Two opposed racks of module 0.5 and 20° pressure angle, moving 11.6 mm, must turn this upright shaft through 190° to drive a small rotary table. Above the unit's base, the racks are centred at 8.2 mm and 4.3 mm wide, with their pitch lines 3.65 mm from the shaft's axis; a 6 mm bore bearing sits from 1.6 to 4.6 mm, and a drive flange with a 5 mm bore is pressed on from 13.3 to 19.1 mm. The shaft is lowered between the racks from above in a room 8.8 mm across, takes blows of 160 N on one tooth pair, runs in grease, and must let a 3 mm tube through; 1,500 a year.

Travel sets the gear: 11.6 mm over 190° (3.32 rad) is a 3.5 mm pitch radius, so 14 teeth of module 0.5. So few teeth need a profile shift of at least 0.18 against undercut. The 0.3 used also matches the 3.65 mm rack distance and lifts the root to 6.05 mm diameter.

That root is larger than the 5.99 mm foot and the 5.02 mm shank, so the part is a plain shaft and a hob runs out at both ends. It is turned from 42CrMo4, hobbed and hardened, and both journals are ground in one holding.

The 3.5 mm bore leaves 1.27 mm under the teeth and 0.76 mm in the shank. There a blow of 160 N × 3.5 mm = 0.56 N·m gives about 30 MPa of shear. The shank has 0.02 mm interference in the flange. The lower tooth ends are tapered to find their way into the racks.

The model, in build123d:

```python
"""Pinion. Drawn at its height above the base. The teeth are tapered below, to find their way into the racks."""

import math
from build123d import *

BREAK = 0.2  # chamfer on small edges
LEAD_IN = 0.3  # chamfer where a fit begins
SLIP = 0.01  # comes off a journal, so that it slides into its bearing and no ball is pressed on
SEAL_LEAD_ANGLE = 30
MODULE, TEETH, SHIFT, PRESSURE_ANGLE, BACKLASH = 0.5, 14, 0.3, 20, 0.03
PITCH_R = MODULE * TEETH / 2
TIP_R, ROOT_R = PITCH_R + MODULE * (1 + SHIFT), PITCH_R - MODULE * (1.25 - SHIFT)
RACK_PITCH = math.pi * MODULE
LOWER_BEARING = (6, 10, 3)
HOLLOW_D = 3.5
HUB_Z = 19.5
PINION_FOOT_Z, GEAR_Z, GEAR_LEAD, FLANGE_Z = 1.7, 5, 0.8, 13.3
SHANK_D = 5
SHANK_PRESS = 0.02
FLANGE_TOP = HUB_Z - 0.4  # top of the drive flange, kept 0.4 clear of the table's hub above it
PINION_TOP = FLANGE_TOP - 0.1


def around(radius, angle):
    return radius * math.cos(math.radians(angle)), radius * math.sin(math.radians(angle))


def lead_length(width):
    """Length of a lead-in chamfer of that width, at SEAL_LEAD_ANGLE to the axis; here it is on the shank's end."""
    return width / math.tan(math.radians(SEAL_LEAD_ANGLE))


def turned(*profile):
    """A solid of revolution about Z from (diameter, z) corners."""
    with BuildPart() as solid:
        with BuildSketch(Plane.XZ):
            Polygon(*[(d / 2, z) for d, z in profile], align=None)
        revolve(axis=Axis.Z)
    return solid.part


def pinion_section():
    """Involute teeth, the first on +X."""
    pressure = math.radians(PRESSURE_ANGLE)
    base = PITCH_R * math.cos(pressure)
    thickness = RACK_PITCH / 2 + 2 * SHIFT * MODULE * math.tan(pressure) - BACKLASH

    def half_angle(radius):
        roll = math.acos(base / radius)
        return math.degrees(thickness / 2 / PITCH_R + math.tan(pressure) - pressure - math.tan(roll) + roll)

    radii = [base + (TIP_R - base) * (k / 5) ** 1.5 for k in range(6)]
    step, foot, tip = 360 / TEETH, half_angle(base), half_angle(TIP_R)
    with BuildSketch() as section:
        with BuildLine():
            for middle in (k * step for k in range(TEETH)):
                for side in (-1, 1):
                    Line(around(ROOT_R, middle + side * foot), around(base, middle + side * foot))
                    Spline(*[around(r, middle + side * half_angle(r)) for r in radii])
                CenterArc((0, 0), TIP_R, middle - tip, 2 * tip)
                CenterArc((0, 0), ROOT_R, middle + foot, step - 2 * foot)
        make_face()
    return section.sketch


foot, shank, gear = LOWER_BEARING[0] - SLIP, SHANK_D + SHANK_PRESS, 2 * TIP_R + 2 * BREAK
with BuildPart() as pinion:
    with BuildSketch(Plane.XY.offset(GEAR_Z)):
        add(pinion_section())
    extrude(amount=FLANGE_Z - GEAR_Z)
    add(turned((0, GEAR_Z), (2 * (TIP_R - GEAR_LEAD), GEAR_Z), (gear, GEAR_Z + GEAR_LEAD + BREAK), (gear, FLANGE_Z), (0, FLANGE_Z)),
        mode=Mode.INTERSECT)
    add(turned((0, PINION_FOOT_Z), (foot - 2 * LEAD_IN, PINION_FOOT_Z), (foot, PINION_FOOT_Z + LEAD_IN), (foot, GEAR_Z), (0, GEAR_Z)))
    add(turned((0, FLANGE_Z), (shank, FLANGE_Z), (shank, PINION_TOP - lead_length(BREAK)), (shank - 2 * BREAK, PINION_TOP), (0, PINION_TOP)))
    with Locations((0, 0, PINION_TOP)):
        Hole(HOLLOW_D / 2, PINION_TOP)

result = pinion.part
```
